This is the main member of a power wheelchair's side frame. It slopes up at 36.5 degrees from the rear wheel's drive unit to the front leg. Distances run up the slope from the rear axle; heights are from the member's middle line.

- Lower end: takes a spigot 33.4 wide x 53.4 mm high, from 72 to 150 mm, held by vertical M8 bolts at 92 and 132 mm.
- Upper end: takes a pack of the same section from 485 to 652 mm. M8 cross bolts at 540 and 575 mm and a 16 mm actuator pin at 504 mm, all 9 mm below the middle line.
- From 570 mm on, part of the pack leaves downward. Up to 608 mm this part, 21.4 mm wide, reaches only 13 mm above the middle line, so that a cable can pass over it.
- Mudguard: two 4.8 mm tapping screws at 165 and 193 mm, 18 mm up.
- Cables run inside: in from above at 182.5 mm through a 14 mm bush, out at the top at 460 and 600 mm through snap bushes for 8 mm holes.
- Load: 500 N upward at the axle.
- Outdoor use; 600 a year.

Both ends have to swallow a 33.4 x 53.4 mm pack and cables have to run between them, so a hollow section is the natural start. Box of 40 x 60 mm with 3 mm walls leaves 34 x 54 mm inside, which gives 0.6 mm of play against the raw extruded faces.

Strength is not the limit. At the 8 mm cable hole at 460 mm the lever is 370 mm, so 500 N makes 185 N m and about 23 MPa.

A stock 6061 extrusion needs no die. It is sawn to 580 mm, drilled and anodised. The floor is milled away from 570 mm to the upper end, 34 mm wide, so that the leg can leave downward while both side walls stay whole for the cross bolts. The actuator pin's hole is 16.25 mm, a clearance, because the pin is located by a part inside and not by this thin wall.

The model, in build123d:

```python
"""Beam. Its origin is the rear axle, and -x runs up the slope."""

import math
from build123d import *

def sin(angle):
    return math.sin(math.radians(angle))


def tan(angle):
    return math.tan(math.radians(angle))


CLEAR = {3: 3.4, 4: 4.5, 5: 5.5, 6: 6.6, 8: 9, 10: 11, 12: 12.5}
RAM_BUSH = (16, 18, 12, 24, 1)
CABLE_BUSH = (12, 14, 15, 20, 1)
BEAM_H, BEAM_W, BEAM_WALL, BEAM_FROM, BEAM_TO = 60, 40, 3, 72, 652
JUNCTION_US, JUNCTION_V, RAM_PIN_U = (575, 540), -9, 504  # cross bolts and actuator pin
NOTCH_FROM = 570
RISER_BOLT_US = (92, 132)
CABLE_U = 182.5
GUARD_US, GUARD_V = (165, 193), 18
POD_CABLE_U, RAM_CABLE_U = 600, 460
CABLE_WAY, CABLE_EXIT = CABLE_BUSH[1] + 0.25, 8


def outline(corners):
    """A face through corners (x, y). A third value rounds that corner or, if negative, chamfers it."""
    cuts = []
    for k, corner in enumerate(corners):
        p, size = Vector(*corner[:2]), corner[2] if len(corner) > 2 else 0
        a, b = ((Vector(*q[:2]) - p).normalized() for q in (corners[k - 1], corners[(k + 1) % len(corners)]))
        half = a.get_angle(b) / 2
        back = size / tan(half) if size > 0 else -size
        crown = p + (a + b).normalized() * size * (1 / sin(half) - 1) if size > 0 else None
        cuts.append((p + a * back, crown, p + b * back))
    return joined(cuts)


def joined(cuts):
    """A face from corners (start, crown or None, end) with straight lines between them."""
    if sum(p[2].cross(q[0]).Z + p[0].cross(p[2]).Z for p, q in zip(cuts, [*cuts[1:], cuts[0]])) < 0:
        cuts = [cut[::-1] for cut in cuts[::-1]]
    edges = []
    for (start, crown, end), following in zip(cuts, [*cuts[1:], cuts[0]]):
        if (end - start).length > 1e-6:
            edges.append(Edge.make_line(start, end) if crown is None else Edge.make_three_point_arc(start, crown, end))
        if (following[0] - end).length > 1e-6:
            edges.append(Edge.make_line(end, following[0]))
    return Face(Wire(edges))


def window(x0, x1, y0, y1, radius):
    return outline([(x0, y0, radius), (x1, y0, radius), (x1, y1, radius), (x0, y1, radius)])


def turned(profile):
    """A body of revolution about Z, from corners (r, z) as for outline."""
    with BuildPart() as part:
        with BuildSketch(Plane.XZ):
            add(outline(profile))
        revolve(axis=Axis.Z)
    return part.part


def plain(d, depth, above=0):
    return turned([(0, above), (d / 2, above), (d / 2, -depth), (0, -depth)])


def drill(tool, way, *points):
    """Cuts the hole at each point of the part that is being built; way points out of the face."""
    with Locations(*[Plane(p, z_dir=way) for p in points]):
        add(tool, mode=Mode.SUBTRACT)


def through(tool, thickness, *points):
    """The same for points (x, z) of a plate that lies about the XZ plane."""
    drill(tool(thickness), (0, 1, 0), *[(x, thickness / 2, z) for x, z in points])


def drilled(d):
    return lambda depth: plain(d, depth)


def box_section(width, height, wall):
    with BuildSketch() as section:
        RectangleRounded(width, height, 3)
        Rectangle(width - 2 * wall, height - 2 * wall, mode=Mode.SUBTRACT)
    return section.sketch


Z = Vector(0, 0, 1)

with BuildPart() as beam:
    with BuildSketch(Plane.YZ.offset(-BEAM_TO)):
        add(box_section(BEAM_W, BEAM_H, BEAM_WALL))
    extrude(amount=BEAM_TO - BEAM_FROM)
    with BuildSketch(Plane.XY.offset(-BEAM_H / 2)):  # the leg leaves through the floor
        add(window(-BEAM_TO - 10, -NOTCH_FROM, BEAM_WALL - BEAM_W / 2, BEAM_W / 2 - BEAM_WALL, 5.5))
    extrude(amount=BEAM_WALL, mode=Mode.SUBTRACT)
    through(drilled(CLEAR[8]), BEAM_W, *[(-u, JUNCTION_V) for u in JUNCTION_US])
    through(drilled(RAM_BUSH[0] + 0.25), BEAM_W, (-RAM_PIN_U, JUNCTION_V))
    through(drilled(3.8), BEAM_W, *[(-u, GUARD_V) for u in GUARD_US])
    drill(plain(CLEAR[8], BEAM_H), Z, *[(-u, 0, BEAM_H / 2) for u in RISER_BOLT_US])
    drill(plain(CABLE_WAY, BEAM_WALL), Z, (-CABLE_U, 0, BEAM_H / 2))
    drill(plain(CABLE_EXIT, BEAM_WALL), Z, *[(-u, 0, BEAM_H / 2) for u in (POD_CABLE_U, RAM_CABLE_U)])

result = beam.part
```
